Cane webbing covers the round top of a cabinet, and this piece gives its edge something to be nailed to, alongside the arch between shoulder and crown. The arch is a 28 mm pole with a centre-line radius of 388 mm. The webbing's inner face lies at 397.5 mm from the same centre.

A 22 mm spacer, centred at 385 mm radius, crosses 45 degrees from the crown. Binding cane covers the arch for 25 mm on either side of the crown, and the piece must clear both. Nails reach 10 mm into it from outside, and must not come through. The only load is the webbing's pull as it dries. Each cabinet has four, which makes 1,600 a year.

Ten millimetres of nail set the thickness: a 12 mm pole of rattan, which is solid where bamboo is hollow, leaves 2 mm beyond the point. It is slim enough to steam and bend easily, at a 391.5 mm radius, about 33 times its thickness. That radius puts its outer side exactly under the webbing.

It touches the arch along its whole length, so it can be glued there and nailed sideways.

The bead covers 39.3 degrees. It starts about 0.5 mm from the spacer and stops 4 degrees short of the crown, some 2 mm clear of the binding cane. Both ends are cut square, and the piece is the same either way round, so one bending form and one length serve all four places.

CAD program (OpenSCAD, mm):

```openscad
// Crown bead. The origin is the arch's centre, in the bead's own plane.
//
// The bead is drawn from the x axis up, not at its place between spacer and crown.

$fn = 96;

POLE = 28;
SLIM = 22;
LEG_X = 388;
SIDE_X = LEG_X - (POLE - SLIM) / 2;  // the spacer lies flush with the inside of the arch
SPACER_STEP = 45;
END_PLAY = 0.5;  // at each end of a piece that is cut to lie between others
BEAD = 12;
WEB_R = SIDE_X + SLIM / 2 + 1.5;  // the webbing clears the binding cane on poles of the spacer's size
BEAD_R = WEB_R - BEAD / 2;
BEAD_GAP = asin((SLIM / 2 + END_PLAY) / SIDE_X);
CROWN_GAP = 4;  // degrees from the crown to the bead's end, past the binding cane
CROWN_BEAD_ARC = SPACER_STEP - BEAD_GAP - CROWN_GAP;

rotate([90, 0, 0])
    rotate_extrude(angle = CROWN_BEAD_ARC, $fn = 360)
        translate([BEAD_R, 0])
            circle(d = BEAD);
```
